- Ties the seam between two thin body shells to a robot's frame, at skirt height.
- Datum: robot's centre line, x outward, y along the robot, z from the floor.
- Frame: two 20 mm square posts with outer faces at x = 140, centred at y = ±62, each with an M5 thread at z = 240.
- Shells: 3.4 mm ABS, meeting at y = 0. Their inner faces lie at about x = 246 near z = 240 and lean some 20 degrees upward.
- Each shell takes one M4 screw from outside, at y = ±14; they come off for service.
- Load: a 100 N shove or lift at the seam.
- Indoors, hidden. 20 a year.

The pads have to meet a curved, leaning skin, which would take awkward bends in sheet metal. Sintered PA12 gives the angles directly and needs no mould for twenty a year.

The bracket is a closed trapezoid 20 mm high, from two feet on the posts to a narrow nose at the seam. Its middle is open, leaving arms 9 to 12 mm wide. A vertical 100 N at the shells acts 98 mm from the feet: 9.8 N m on two arms, about 6 MPa.

Two 12 mm round pads stand square to the shells, one on each side of the seam, and stop 0.15 mm short so that the screws draw the skin home. Their 5 mm holes take M4 threaded inserts, since the shells come off repeatedly. The feet are 8 mm thick and drilled for M5.

The part in build123d (millimetres):

```python
"""Skirt bracket."""

import functools
import math
from build123d import *

BODY_ROWS = [(27, 216, 180), (70, 248, 207), (110, 263, 221), (150, 269, 226), (200, 264, 220), (250, 246, 202), (300, 221, 177),
             (350, 199, 156), (400, 185, 144), (450, 181, 141), (500, 183, 144), (550, 191, 149), (600, 202, 152), (650, 209, 152),
             (711, 211, 148), (760, 209, 137), (790, 199, 123), (806, 177, 108), (818, 140, 87), (827, 85, 55), (832, 26, 18)]
BODY_FULLNESS, BODY_DRAFT, TRIM_MARGIN = 2.5, 0.03, 6
SHELL_WALL = 3.4
SHELL_SCREW_Y, SKIRT_SCREW_Z, WAIST_SCREW_Z, TOP_SCREW_Z = 14, 240, 380, 818
PAD_D = 12
PAD_GAP = 0.15
POST = 20
POST_X = 130
POST_Y = 62
BRACKET_FOOT = 8
FRAME_X, FRAME_Y = POST_X + POST / 2, POST_Y + POST / 2
CLEAR = {2: 2.4, 2.5: 2.9, 3: 3.4, 4: 4.5, 5: 5.5, 6: 6.6}  # ISO 273 clearance holes
X = Vector(1, 0, 0)
Z = Vector(0, 0, 1)
CUT = Mode.SUBTRACT
SIGNS = (1, -1)


def at(origin, z=Z, x=None):
    """The place whose z axis, and x axis if given, point so."""
    return Plane(origin=tuple(origin), z_dir=z, x_dir=x).location


def bosses(d, length, places, mode=Mode.ADD):
    """Cylinders that reach from each place along its -z."""
    with Locations(*places):
        Cylinder(d / 2, length, align=(Align.CENTER, Align.CENTER, Align.MAX), mode=mode)


def holes(d, depth, places):
    bosses(d, depth, places, CUT)


def rounded(points, radius):
    with BuildSketch() as outline:
        Polygon(*points, align=None)
        fillet(outline.vertices(), radius)
    return outline.sketch


def full_round(turn, power):
    """A point of the unit superellipse."""
    c, s = math.cos(turn), math.sin(turn)
    r = (abs(c) ** power + abs(s) ** power) ** (-1 / power)
    return r * c, r * s


def solve(rising, low, high, goal):
    for _ in range(30):
        middle = (low + high) / 2
        low, high = (middle, high) if rising(middle) < goal else (low, middle)
    return middle


BODY_CURVE = Edge.make_spline(BODY_ROWS)


@functools.cache
def body_row(t):
    return tuple(BODY_CURVE @ min(max(t, 0), 1))


def skin_point(t, turn):
    """t runs from hem to neck, turn from the right side over the front to the left."""
    z, wide, deep = body_row(t)
    across, out = full_round(turn, BODY_FULLNESS)
    y = (deep + TRIM_MARGIN) * out
    return Vector(across * (wide - BODY_DRAFT * y), TRIM_MARGIN - y, z - BODY_DRAFT * y * (z / BODY_ROWS[-1][0]) ** 12)


def skin_normal(t, turn):
    up = skin_point(t + 0.001, turn) - skin_point(t - 0.001, turn)
    return up.cross(skin_point(t, turn + 0.005) - skin_point(t, turn - 0.005)).normalized()


def skin_spot(z, y=None):
    """The place on the skin at that height, on the right side at y or else in the middle; its z axis points out."""
    t = solve(lambda t: body_row(t)[0], 0, 1, z)
    turn = math.pi / 2 if y is None else solve(lambda a: -skin_point(t, a).Y, 0, math.pi / 2, -y)
    return at(skin_point(t, turn), skin_normal(t, turn))


SKIRT_SPOT, WAIST_SPOT, TOP_SPOT = (skin_spot(z, -SHELL_SCREW_Y) for z in (SKIRT_SCREW_Z, WAIST_SCREW_Z, TOP_SCREW_Z))


def bracket_pads(spot):
    """The faces of a bracket on which the front and the rear shell lie."""
    pad = Plane(spot * Pos(0, 0, -SHELL_WALL - PAD_GAP))
    flip = lambda v: Vector(v.X, -v.Y, v.Z)
    return [pad.location, at(flip(pad.origin), flip(pad.z_dir))]


spot = SKIRT_SPOT
z = SKIRT_SCREW_Z

nose, foot, height = spot.position.X - SHELL_WALL - 6, FRAME_X + BRACKET_FOOT, 20
half = [(FRAME_X, FRAME_Y), (foot, FRAME_Y), (foot, FRAME_Y - POST), (nose, SHELL_SCREW_Y + 9)]
with BuildPart() as part:
    with BuildSketch(Plane.XY.offset(z)):
        Polygon(*[(x, -y) for x, y in half], *half[::-1], align=None)
        add(rounded([(foot - 2, -40), (nose - 14, -18), (nose - 14, 18), (foot - 2, 40)], 2), mode=CUT)
    extrude(amount=height / 2, both=True)
    bosses(PAD_D, 14, bracket_pads(spot))
    holes(5, 11, bracket_pads(spot))
    holes(CLEAR[5], BRACKET_FOOT, [at((foot, s * POST_Y, z), X) for s in SIGNS])

result = part.part
```
